The valve weighs up to 130 kg and is placed by crane. Please design the point that takes a lifting eye; there are three on each valve, so 360 a year.

It goes on the valve's narrow edge. The wall there is 304L, 5 mm thick, with high vacuum behind it, and must not be drilled. Between the weld beads along that edge the flat is 32 mm wide; lengthwise there is plenty of room.

The eye has an M10 shank, and a nut on it serves as its spacer. Reckon with the whole weight on one point, 1.3 kN. The surface is finished with the body, for cleanroom use.

A block of 32 x 30 x 10 mm, sawn from 304L bar, is enough, and it welds to the body without a change of metal.

The wall can't be drilled, so the whole thread has to lie in the block. At 10 mm high it has one diameter of M10 thread. The shank of a DIN 580 eye is 17 mm long and the nut takes 8.4 mm of it, so 8.6 mm engage and the tip stays 1.4 mm off the wall. That is enough: the engaged thread shears over about 120 mm², so 1.3 kN gives 11 MPa. The hole goes straight through, which makes tapping easy, and the thread can be chased after welding.

The 30 mm width sits on the 32 mm flat between the beads. The two 30 mm edges across the valve stay free for welding: with 3 mm fillets their throats come to about 126 mm², so 1.3 kN gives 10 MPa.

CAD program (CadQuery, mm):

```python
"""Lifting pad. Takes an M10 lifting eye, seated on a nut as its spacer. The thread is chased after welding."""

import cadquery as cq

PAD_L, PAD_W, PAD_T, PAD_THREAD = 32, 30, 10, 10

result = (
    cq.Workplane("XY")
    .box(PAD_L, PAD_W, PAD_T, centered=(True, True, False))
    .faces(">Z")
    .workplane()
    .hole(PAD_THREAD)
)
```
